When power fails, springs press this disc between two flat steel rings with 710 N, and it must then hold a motor shaft against 12 N m, cold or at 120 °C. It rides on a hub with twelve teeth, 34 mm over the tips and 29 mm at the roots, and must slide there freely and find the teeth unseen. Each tooth narrows from 4.4 mm at the root to 2.8 mm at the tip, measured before its corners are rounded to 0.6 mm. About the same axis, the steel rings are flat from 38 mm diameter outward, and fixed spacers begin at 80 mm. The space between the rings is 5.2 mm when the brake is released, of which 0.2 mm must remain as air gap. The disc turns at up to 4,000 rpm when free. Production is 20,000 a year.

Torque grows with radius, so the rubbing ring goes as far out as the spacers allow: 64 to 78 mm diameter, with a mean radius of 35.6 mm. Both faces rub, and 2 × 710 × 0.0356 × 0.25 = 12.6 N m even at a friction of 0.25. A fibre-filled phenolic lining should give 0.35, and 0.3 hot.

The ring is 5 mm thick and the web inside it 4.2, so only the ring touches steel and its faces are turned to size, since they set the air gap.

The blank is compression moulded from a weighed charge in a mould parted at mid-thickness. The spline is then broached with 0.06 mm of play on each flank, enough to slide with about half a degree of backlash. Both its ends flare over 0.7 mm to find the hub.

The part in CadQuery (millimetres):

```python
"""Friction disc. It rubs on its outer ring only, whose faces are turned, since they set the air gap. The spline flares at both ends."""

import math
import cadquery as cq

LEAD_IN = 0.5
DISC_OD, DISC_T, LINING_ID, DISC_WEB = 78, 5, 64, 4.2
HUB_ROOT = 29
HUB_TIP = 34
HUB_TEETH = 12
SPLINE_PLAY = 0.06
SPLINE_MOUTH = 0.7


def polar(radius, angle):
    return radius * math.cos(math.radians(angle)), radius * math.sin(math.radians(angle))


def swung(corners, angle):
    """Corners (x, y, radius) turned about the axis."""
    c, s = polar(1, angle)
    return [(x * c - y * s, x * s + y * c, r) for x, y, r in corners]


def all_round(corners, count):
    return [corner for k in range(count) for corner in swung(corners, k * 360 / count)]


def mirrored(corners):
    """The upper half of an outline, closed by its mirror image in the x axis."""
    return [(x, -y, r) for x, y, r in reversed(corners)] + corners


def rounded(corners):
    """A wire from corners (x, y, radius)."""
    outline = cq.Wire.makePolygon([cq.Vector(x, y, 0) for x, y, _ in corners], close=True)
    for radius in sorted({r for _, _, r in corners if r}):
        spots = [(x, y) for x, y, r in corners if r == radius]
        outline = outline.fillet2D(
            radius,
            [v for v in outline.Vertices() if any(math.dist((v.X, v.Y), s) < 1e-4 for s in spots)],
        )
    return outline


def hub_teeth(play=0.0):
    """The spline's outline, with the same play all round."""
    teeth = rounded(all_round(mirrored([(HUB_TIP / 2, 1.4, 0.6), (HUB_ROOT / 2, 2.2, 0.6)]), HUB_TEETH))
    return teeth.offset2D(play, "arc")[0] if play else teeth


stock = 0.0

play = SPLINE_PLAY - stock
spline = cq.Workplane(obj=hub_teeth(play)).toPending().extrude(DISC_WEB / 2)
mouth = cq.Solid.makeLoft(
    [
        hub_teeth(play).translate(cq.Vector(0, 0, DISC_WEB / 2 - SPLINE_MOUTH - stock)),
        hub_teeth(LEAD_IN).translate(cq.Vector(0, 0, DISC_WEB / 2)),
    ],
    True,
)
lining = cq.Workplane("XY").circle(DISC_OD / 2).circle(LINING_ID / 2).extrude(DISC_T / 2 + stock)

half = (
    cq.Workplane("XY")
    .circle(DISC_OD / 2)
    .extrude(DISC_WEB / 2)
    .cut(spline)
    .cut(cq.Workplane(obj=mouth))
    .union(lining)
)
disc = half.union(half.mirror("XY"), clean=False)

result = disc
```
